The left post of a 26 kg hand-pumped bench press needs a foot: the post's lower end stands 3 mm above the bench, its outer edge chamfered 2.5 mm for the root of an angle, and its flat outer side takes two M10 bolts, 14 mm up and 14 mm in front of and behind its centre. For jobs up to 25 kN the press stands loose on two such feet, weighs 226 N at its lightest, and must not tip when a hand pushes down with 180 N at 355 mm in front of that centre; for heavier jobs, with up to 400 N at the hand, M8 bolts hold it through two bench slots that run side to side behind the post, 50 mm apart. The foot has 370 mm of depth and 45 mm of height under the bed, in a damp, oily garage, and we need 4,000 a year plus as many of the opposite hand.

Tipping sets the length. With 180 N at 355 mm and 226 N of weight, the foot must reach 180 x 355 / (180 + 226) = 157 mm forward of the post's centre. At 330 mm long it reaches 165 mm, and fits the 370 mm.

A 25 x 25 x 3 mm angle gives a sole under the post and a leg against its side, so it is sawn from stock and drilled in a jig, with no bending or welding. The pressing force stays in the frame above. At 400 N the bolts hold down only about 150 N over both feet, but the front ends carry 400 + 226 + 150 = 776 N. With two thirds of that on one foot, the angle, whose section modulus is 450 mm³, bends most at the post's front edge, 41 mm in front of its centre: 517 x (165 - 41) / 450 = 142 MPa, so S235 is enough.

The two 11 mm holes in the leg take the M10 bolts. Two 9 mm holes, 95 and 145 mm behind the centre, match the slots. They lie 15 mm from the heel, where a 16 mm washer clears both the root radius and the edge. Cut edges are broken by 0.25 mm, and powder coating keeps off the damp.

The part in build123d (millimetres):

```python
"""Left foot."""

from build123d import *

METRIC = {6: (6.6, 10, 4, 5.2, 6.4, 12, 1.6), 10: (11, 16, 6.4, 8.4, 10.5, 20, 2), 12: (13, 18, 7.5, 10.8, 13, 24, 2.5)}
clear = {size: row[0] for size, row in METRIC.items()}
edge_break = 0.25  # brushed off the sawn ends, as the foot is too long to tumble
foot_len, foot_leg, foot_t, foot_bolt_y, foot_bolt_z = 330, 25, 3, 14, 14
bench_hole, bench_bolt_x, bench_bolt_y, bench_pitch = 9, 15, 95, 50  # the press stands loose for jobs up to 25 kN; for heavier ones two M8 bolts at the rear of each sole hold it to the bench
bench_holes = [(bench_bolt_x, bench_bolt_y), (bench_bolt_x, bench_bolt_y + bench_pitch)]


def angle_bar(plane, leg, wall, length):
    """Stock angle with its heel on the plane's z axis."""
    with BuildPart(mode=Mode.PRIVATE) as bar:
        with BuildSketch(plane):
            Polygon((0, 0), (leg, 0), (leg, wall), (wall, wall), (wall, leg), (0, leg), align=None)
        extrude(amount=length)
    return bar.part


def cross_holes(plane, d, *places):
    """Through holes square to a plane of the piece in hand."""
    return [(plane.location * Pos(*place)) * Solid.make_cylinder(d / 2, 200, Plane.XY.offset(-100)) for place in places]


with BuildPart() as foot:
    add(angle_bar(Plane.XZ.offset(-foot_len / 2), foot_leg, foot_t, foot_len))
    chamfer(foot.edges().filter_by(Axis.Y, reverse=True), edge_break)
    add(cross_holes(Plane.YZ, clear[10], (-foot_bolt_y, foot_bolt_z), (foot_bolt_y, foot_bolt_z)), mode=Mode.SUBTRACT)
    add(cross_holes(Plane.XY, bench_hole, *bench_holes), mode=Mode.SUBTRACT)

result = foot.part
```
